Each boot of the robot has a wheel axle, and this gear drives it: two per robot, 200,000 a year. Heights count from the gearbox floor, on the axle's axis.

The axle is 2.0 mm steel, with a knurl of 2.15 mm over its crests from 3.5 to 9.4 mm. The gear must reach the knurl over a plain end and then hold against 0.055 N m, the motor's stall. It is driven by an acetal pinion with 10 teeth, module 0.5, profile shift +0.3, on an axis 12 mm away, from 6.1 to 9.6 mm high. Below that pinion, from 3.6 to 6.1, sits a wheel of 9.35 mm radius on the same axis. The lid's boss is at 9.8 mm, and the chamber's wall is 10.4 mm from our axis. The gear must not wander along with its axle. Speed is 140 rpm.

With 12 mm between axes and a 10-tooth pinion, the gear gets 38 teeth. They are 3 mm wide and end level with the pinion at 9.6 mm. At stall they carry 0.055 / 0.0095 = 5.8 N and bend with about 11 MPa. Nylon takes that, grips a knurl without cracking, and wears well against an acetal pinion.

A hub runs down from the gear to 0.3 mm above the floor. With the lid 0.2 mm above, gear and axle can't wander. The neighbouring wheel comes within 12 − 9.35 = 2.65 mm of the axis, so the hub is 4.6 mm thick and clears it by 0.35.

The bore is 2.07 mm: it slips over the plain axle and presses on the knurl by 0.08. It keeps that size for 5 mm and opens below with draft. The moulding needs only two plates.

The part in build123d (millimetres):

```python
"""Axle gear. It slips over the axle's plain end and is pressed on its knurl; its hub reaches to the case's floor.
Origin on the axle's axis, at the underside of the teeth, 6.6 mm above that floor; z points to the lid."""

from math import acos, copysign, cos, degrees, pi, radians, sin, tan
from build123d import *

LEAST = 0.6
PRESS = 0.08
KNURL_D = 2.15
MODULE, SHIFT, BACKLASH = 0.5, 0.3, 0.1
AXLE_GEAR_Z = 38


def peg(u, v, d, z0, z1, draft=LEAST):
    """A round post or core pin, d across at z0, that narrows toward z1; a negative draft widens it."""
    plane, high = Plane((u, v, z0), z_dir=(0, 0, z1 - z0)), abs(z1 - z0)
    if not draft:
        return Solid.make_cylinder(d / 2, high, plane)
    return Solid.make_cone(d / 2, d / 2 - high * tan(radians(draft)), high, plane)


def bore(u, v, d, bottom, mouth, land=0.0):
    """A cored hole: d across over `land` from its bottom, then opening with draft toward its mouth."""
    start = bottom + copysign(land, mouth - bottom)
    hole = peg(u, v, d, start, mouth, -LEAST)
    return hole + peg(u, v, d, bottom, start, 0) if land else hole


def polar(r, angle):
    return r * cos(radians(angle)), r * sin(radians(angle))


def gear_outline(teeth, shift=0.0, module=MODULE, thin=BACKLASH / 2, top=1.0):
    """Involute teeth, 20 degrees; the first points along +x."""
    pitch, base = module * teeth / 2, module * teeth / 2 * cos(radians(20))
    tip, root = pitch + module * (top + shift), pitch - module * (1.25 - shift)
    involute = lambda r: degrees(tan(acos(min(base / r, 1))) - acos(min(base / r, 1)))
    half = lambda r: degrees((pi * module / 2 + 2 * shift * module * tan(radians(20)) - thin) / 2 / pitch) + involute(pitch) - involute(r)
    foot = max(root, base)
    flank = [(r, half(r)) for r in (foot, (foot + tip) / 2, tip)]
    if foot - root < 0.2:
        flank[0] = (root, half(foot))
    edges = []
    for k in range(teeth):
        spot = lambda r, a: polar(r, a + k * 360 / teeth)
        edges += [Edge.make_three_point_arc(*(spot(r, way * a) for r, a in flank)) for way in (-1, 1)]
        edges += [Edge.make_line(spot(tip, -half(tip)), spot(tip, half(tip))), Edge.make_line(spot(root, half(foot)), spot(root, 360 / teeth - half(foot)))]
        if foot - root >= 0.2:
            edges += [Edge.make_line(spot(root, way * half(foot)), spot(foot, way * half(foot))) for way in (-1, 1)]
    return Face(Wire(edges))


with BuildPart() as gear:
    extrude(gear_outline(AXLE_GEAR_Z, -SHIFT), 3, dir=(0, 0, 1))
    add(peg(0, 0, 4.6, 1, -6.3))
    add(bore(0, 0, KNURL_D - PRESS, 3, -7, 5), mode=Mode.SUBTRACT)

result = gear.part
```
